Two of these run front to back at the bottom of a soldering robot's welded base frame, one on each side, and pass its weight to the feet. The robot weighs 85 kg with its tables loaded. Measure y from the robot's front face and height from this part's underside.

Feet sit below at y 50 and 430, each held by an M6 screw put in from above. A sheet pan lies against the underside and takes M4 screws at y 140 and 480. Two cross members, 40 wide, are welded on top at height 50, centred on y 90 and 465. A column bracket, 8 thick, stands on the top from y 394 to the rear, 12 to 20 outboard of the tube's centreline. At the front, the mains switch's plugs and leads reach back to y 60 from height 40 upwards. The rear wall is at y 508. We need 600 a year, painted with the frame.

The height of 50 is given, and square tube of 50 × 50 × 3 in S235 fills it, welds easily and needs only a saw, a drill and a tap. Strength is no issue: half the robot's weight, 420 N, on the rear cross member acts 35 mm behind the foot. That is 14.7 N m on a section modulus of 6.3 cm³ at the screw holes, or 2.3 MPa.

The tube runs from y 34 to 500. Its front end is mitred by 35°, so the top wall starts at y 69. This clears the switch's plugs, still supports the whole front cross member, which starts at y 70, and leaves the front foot's screw open from above. The rear screw goes in through a 12 mm hole in the top wall.

The pan's M4 threads are cut straight into the lower wall, where 3 mm gives four turns. All holes lie on the centreline, so one part serves both sides.

The part in CadQuery (millimetres):

```python
"""Side tube. y is from the robot's front face, z from the tube's middle, 25 above its underside."""

import math

import cadquery as cq

CLEAR = {3: 3.4, 4: 4.5, 5: 5.5, 6: 6.6, 8: 9}

SIDE_TUBE = 50
SIDE_WALL = 3
SIDE_Y = (34, 500)
SIDE_MITRE = 35
PAN_SCREWS_Y = (140, 480)
FOOT_Y = (50, 430)


def drill(level, ys, d, depth):
    """Drills along z from that level, at those places along the tube's middle; a negative depth goes down."""
    return (
        cq.Workplane("XY", origin=(0, 0, level))
        .pushPoints([(0, y) for y in ys])
        .circle(d / 2)
        .extrude(depth)
    )


tube = (
    cq.Workplane("XZ", origin=(0, SIDE_Y[1], 0))
    .rect(SIDE_TUBE, SIDE_TUBE)
    .extrude(SIDE_Y[1] - SIDE_Y[0])
    .edges("|Y")
    .fillet(2 * SIDE_WALL)
    .faces("|Y")
    .shell(-SIDE_WALL)
)

# clear of the mains switch's plugs and leads
mitre = (
    cq.Workplane("YZ", origin=(0, SIDE_Y[0], -SIDE_TUBE / 2))
    .polyline([(0, 0), (SIDE_TUBE * math.tan(math.radians(SIDE_MITRE)), SIDE_TUBE), (0, SIDE_TUBE)])
    .close()
    .extrude(SIDE_TUBE, both=True)
)

result = (
    tube.cut(mitre)
    .cut(drill(SIDE_TUBE / 2, [FOOT_Y[1]], 12, -SIDE_WALL))
    .cut(drill(-SIDE_TUBE / 2, FOOT_Y, CLEAR[6], SIDE_WALL))
    .cut(drill(-SIDE_TUBE / 2, PAN_SCREWS_Y, 4, SIDE_WALL))
)
```
